Each of the two wheels of a small dog's wheelchair needs a centre that joins its foam tyre to its bearings. The tyre is 102 mm in diameter and 28 mm wide, and is foamed in place round this part. Taking the wheel's middle plane as zero and outward as positive, two ball bearings of 15 mm outside diameter fill −17 to −12 mm and −3 to +2 mm. A 9 mm spacer separates their inner rings, and a nut clamps those rings together; none of that force may pass through the balls. The leg comes as close as −19.5 mm. The wheel leans 12°, so a ground load of 111 N also pushes it outward along its axle with 23 N. It runs through wet grass and salt, and 20,000 are needed a year.

Unfilled acetal is injection moulded, with the parting line at the flange that the tyre hides. The rim is 66 mm in diameter, which leaves 18 mm of foam, and a 3 × 3 mm flange round it keys the tyre, as foam hardly bonds to acetal.

The bearing seats are 14.8 mm, a 0.2 mm press fit, with at least 3 mm straight and a lead-in. Moulding scatter will vary that fit. Water hardly loosens it: acetal swells by only about 0.2% when soaked, or 0.03 mm here, which leaves 0.17 mm. PA6 is tougher, but it swells by about 0.25% for each 1% of water that it takes up, so at the 5% or so of a damp climate the seats would grow by 0.19 mm and their grip would be all but gone; soaked through, they would be loose. The wheel would stay on, held between the two bearings, but their outer rings could creep and wear the seats. The shoulder between them is 8.7 mm wide, 0.3 mm less than the spacer, so the nut can't load the balls. The outboard bearing lies on this shoulder and takes the 23 N outward push.

A 20 mm boss surrounds the bearings. It joins the rim through a 2.4 mm web, dished on the outside. Twelve ribs stiffen the web on the inside; at 1.7 mm or less they are thinner than the web, which limits sink marks.

The model, in CadQuery:

```python
"""Hub. Dished outside (+z), where the bearings' boss stands out of the dish, and ribbed inside."""

import cadquery as cq

GRIP = 3  # straight length of a moulded press fit, behind its lead-in
INNER_W = 9
WHEEL_OUT = 26.5
RIM_D, RIM_W, HUB_WALL, RIBS, RIB_T, RIB_Z = 66, 23, 2.5, 12, 1.7, -8
DISH_FLOOR, DISH_Z, DISH_R = -1.5, 5, 4
KEY_H, KEY_T = 3, 3  # the flange that keys the tyre
BEARING_D = 15
BEARING_W = 5
SEAT_LEAD = 0.5
SEAT_TIGHT = 0.2  # for acetal; PA6 would swell and lose it in the wet
END_FLOAT = 0.3  # behind the inboard bearing's outer ring, so that the nut clamps only the inner rings
SPACER_L = 9
BUSH_L = 5
BEARINGS = [INNER_W / 2 + BUSH_L + k * (BEARING_W + SPACER_L) for k in range(2)]

rim, edge, boss, lean = RIM_D / 2, RIM_W / 2, BEARING_D / 2 + HUB_WALL, 0.3
low, high, inside = BEARINGS[0] - WHEEL_OUT, BEARINGS[1] + BEARING_W - WHEEL_OUT, RIM_D / 2 - HUB_WALL

web = (boss + lean, DISH_FLOOR - HUB_WALL), (inside - lean, DISH_Z - HUB_WALL)
section = cq.Sketch().polygon(
    [(0, low), (boss, low), *web, (inside, -edge), (rim, -edge), (rim + lean, 0), (rim, edge), (0, edge), (0, low)]
)
for corner in web:
    section = section.reset().vertices(cq.selectors.NearestToPointSelector(corner)).fillet(HUB_WALL / 4)
hub = cq.Workplane("XZ").placeSketch(section.reset()).revolve()

key = cq.Workplane("XY").circle(rim + KEY_H).circle(rim).extrude(KEY_T / 2, both=True)
ribs = (
    cq.Workplane("XY", origin=(0, 0, DISH_Z))
    .polarArray((boss + inside) / 2, 0, 360, RIBS)
    .rect(inside - boss + 2, RIB_T)
    .extrude(RIB_Z - DISH_Z, taper=1)
)
hub = hub.union(key).union(ribs)

shoulder = BEARING_D / 2 - 1
dish = cq.Sketch().polygon(
    [
        (0, low),
        (shoulder, low),
        (shoulder - lean, high),
        (boss, high),
        (boss + lean, DISH_FLOOR),
        (inside - lean, DISH_Z),
        (inside, edge),
        (0, edge),
        (0, low),
    ]
)
for corner, r in (((inside - lean, DISH_Z), DISH_R), ((boss + lean, DISH_FLOOR), HUB_WALL / 4)):
    dish = dish.reset().vertices(cq.selectors.NearestToPointSelector(corner)).fillet(r)
hub = hub.cut(cq.Workplane("XZ").placeSketch(dish.reset()).revolve())

# seats for two 696 bearings, with lead-ins; the shoulder between them is narrower than the spacer, and the outboard bearing lies on it
seat = (BEARING_D - SEAT_TIGHT) / 2
for mouth, floor, s in ((low, low + BEARING_W + END_FLOAT, -1), (high, high - BEARING_W, 1)):
    hub = hub.cut(
        cq.Workplane("XZ")
        .polyline([(0, floor), (seat, floor), (seat, mouth - s * (BEARING_W - GRIP)), (seat + SEAT_LEAD, mouth), (0, mouth)])
        .close()
        .revolve()
    )

result = hub
```
